- Job: a free-running wheel that carries a small crawler on the inside of its rubber track, or holds up the track's return run.
- Datum: the wheel's mid-plane. All widths are symmetrical about it.
- Track: its running face lies 50 mm from the wheel's axis and is flat out to 46 mm each side. Two rows of guide horns stand 19 mm inward from it. Over their outsides they measure 47.4 mm at the root and 42.6 mm at the tip.
- Bearings: two 6204 (20 × 47 × 14), from 12 to 26 mm each side. Their inner rings float on a fixed axle, so the wheel must locate the outer rings both ways.
- A fixed 46 mm disc, 29 to 31.5 mm out, must close the hub with a small gap.
- Frame plates stand 40 mm each side.
- Load: 1.6 kN over a kerb. Track speed 0.9 m/s, in grit and mud.
- 5,000 a year.

The horns decide the shape: a spool with two treads 100 mm in diameter and a groove between them. The groove is 49 mm wide at its waist and flares to 53.6 mm near the treads. The waist is 56 mm in diameter. That leaves about 3 mm round the horns, for mud and for a track that wanders.

Cast iron suits a rolling tread in grit. At 5,000 a year, sand casting on a core gives the spool and its hollow middle cheaply. Treads, waist, ends and bore are then turned.

Each bearing seat is 47 mm with a light press fit. It ends at a shoulder inside and a standard circlip groove outside, so the outer ring is held both ways. The wall between seat and waist is 4.5 mm.

The 47 mm bore runs on to 32 mm from the middle and surrounds the fixed disc with a 0.5 mm gap. The treads end at 38 mm, 2 mm inside the frame plates.

CAD program (OpenSCAD, mm):

```openscad
// Roller. A spool that straddles the guide horns.

$fn = 192;

M7 = 0.015;  // taken off a seat round a bearing's outer ring
LEAD_IN = 0.5;
ROLLER_R = 50;
ROLLER_HALF = 38;
ROLLER_WAIST_R = 28;
ROLLER_RIM_R = 43;
GROOVE_HALF = 24.5;  // 3 clear of the horns all round
GROOVE_FLARE = 2.3;
HUB_HALF = 32;
HUB_SHOULDER = 12;
HUB_CLEAR_R = 19;
WHEEL_BEARING = [20, 47, 14];  // 6204
HUB_GROOVE = [49.5, 1.85];  // DIN 472, 47

function reversed(points) = [for (i = [len(points) - 1 : -1 : 0]) points[i]];

// The lead-in of a bore that runs this way from z.
function mouth(r, z, way) = [[r + LEAD_IN, z], [r, z + way * LEAD_IN]];

HUB_GROOVE_Z = HUB_SHOULDER + WHEEL_BEARING[2];
SEAT_R = (WHEEL_BEARING[1] - M7) / 2;
HUB_BORE = concat(
    [
        [HUB_CLEAR_R, HUB_SHOULDER],
        [SEAT_R, HUB_SHOULDER],
        [SEAT_R, HUB_GROOVE_Z],
        [HUB_GROOVE[0] / 2, HUB_GROOVE_Z],
        [HUB_GROOVE[0] / 2, HUB_GROOVE_Z + HUB_GROOVE[1]],
        [SEAT_R, HUB_GROOVE_Z + HUB_GROOVE[1]]
    ],
    reversed(mouth(SEAT_R, HUB_HALF, -1))
);
ROLLER_DISH = [[ROLLER_RIM_R - 2, HUB_HALF], [ROLLER_RIM_R, ROLLER_HALF]];
ROLLER_TREAD = [
    [ROLLER_R - 1, ROLLER_HALF],
    [ROLLER_R, ROLLER_HALF - 1],
    [ROLLER_R, GROOVE_HALF + GROOVE_FLARE + 1],
    [ROLLER_R - 1, GROOVE_HALF + GROOVE_FLARE],
    [ROLLER_WAIST_R + 3, GROOVE_HALF],
    [ROLLER_WAIST_R, GROOVE_HALF]
];

function both_faces(half) = concat(half, [for (p = reversed(half)) [p[0], -p[1]]]);

// Half the section of a round piece, as [radius, z].
points = both_faces(concat(HUB_BORE, ROLLER_DISH, ROLLER_TREAD));

rotate_extrude()
    polygon(points);
```
